- Drives, or returns, the toothed belt of a linear axis.
- Belt: HTD 8M, 50 mm wide, which needs 53 mm between its side flanges.
- 59.6 N m of useful torque must give at least 1,800 N of pull. With losses the shaft delivers 63.7 N m, both ways.
- Shaft: stainless, seat 35.05 mm, with a 10 × 8 × 45 key standing 3 mm proud, edges broken 0.4 mm. A collar meets the hub 29 mm from the belt's centre line; the hub is symmetrical.
- Side flanges: loose steel rings, 1.5 mm thick, bore 50.1 mm, to be held for good.
- Room: 36.5 mm round the axis.
- 10 to 50 °C, dust. 1,600 a year.

Torque over pull allows a pitch radius of 59.6 / 1.8 = 33.1 mm. That is 26 teeth of 8 mm pitch, and the next size up would fall short of the pull.

Toothed bar in this size can be bought, so I saw it from 6061-T6 bar and turn the ends, with no tooth cutting. Bare aluminium teeth would wear in dust, hence the hard anodising.

The 35 mm bore is a press fit with 0.05 mm of nominal interference. A rise of 30 °C takes away about 0.007 mm. The key backs it up: 63.7 N m at 17.5 mm is 3,640 N, or 40 MPa on the 35 × 2.6 mm of flank that bears. The keyway is broached 3.3 mm deep.

At each end a 50 mm spigot takes the flange, and its lip is rolled out by 1 mm to hold it. No screws can come loose beside the belt.

CAD program (CadQuery, mm):

```python
"""Pulley."""

import math
import cadquery as cq

PITCH, TEETH = 8, 26
CORD_DEPTH = 0.69
GROOVE_H, GROOVE_R, GROOVE_FLANK, TIP_R = 3.5, 2.7, 11, 0.9
PITCH_R = PITCH * TEETH / math.tau
PULLEY_R = PITCH_R - CORD_DEPTH
PULLEY_W, PULLEY_BORE = 53, 35  # between the flanges, as ISO 13050 asks for this belt; bore H7
FLANGE_T = 1.5
SPIGOT_D = 50
STAKE = 1
HUB_Y = PULLEY_W / 2 + FLANGE_T + STAKE
KEY_W = 10
KEYWAY_H = 3.3
EDGE_BREAK = 0.5


def groove_section():
    """One HTD 8M groove: its mouth lies on the X axis, its round bottom below."""
    flank, centre = math.radians(GROOVE_FLANK), GROOVE_R - GROOVE_H
    foot = (GROOVE_R * math.cos(flank), centre - GROOVE_R * math.sin(flank))
    lip = (foot[0] + (1 - foot[1]) * math.tan(flank), 1)
    return (
        cq.Workplane("XY")
        .moveTo(-foot[0], foot[1])
        .threePointArc((0, -GROOVE_H), foot)
        .lineTo(*lip)
        .lineTo(-lip[0], lip[1])
        .close()
    )


def toothed_ring():
    groove = groove_section().extrude(PULLEY_W / 2, both=True).rotate((0, 0, 0), (0, 0, 1), -90)
    return (
        cq.Workplane("XY")
        .circle(PULLEY_R)
        .circle(PULLEY_BORE / 2)
        .extrude(PULLEY_W / 2, both=True)
        .polarArray(PULLEY_R, 0, 360, TEETH)
        .eachpoint(groove.val(), combine="cut")
        .edges("|Z")
        .filter(lambda e: math.hypot(e.Center().x, e.Center().y) > PULLEY_R - 0.01)
        .fillet(TIP_R)
    )


def hub_outline(staked=True):
    """(radius, z) corners of one end of the hub, from the teeth to the bore. Before it is staked, the spigot ends in a thin upright lip."""
    r, bore, seat = SPIGOT_D / 2, PULLEY_BORE / 2, HUB_Y - STAKE
    rim = ([(r, seat), (r + STAKE, seat), (r + STAKE, HUB_Y)] if staked else
           [(r, HUB_Y + STAKE), (r - STAKE, HUB_Y + STAKE), (r - STAKE, HUB_Y)])
    return [(r, PULLEY_W / 2), *rim, (bore + EDGE_BREAK, HUB_Y), (bore, HUB_Y - EDGE_BREAK)]


staked = True

half = hub_outline(staked)
hub = (
    cq.Workplane("XZ")
    .polyline([*half, *[(r, -z) for r, z in reversed(half)]])
    .close()
    .revolve(360, (0, 0, 0), (0, 1, 0))
)
keyway = cq.Workplane("XY").box(
    PULLEY_BORE / 2 + KEYWAY_H, KEY_W, 2 * HUB_Y, centered=(False, True, True)
)

result = toothed_ring().union(hub).cut(keyway)
```
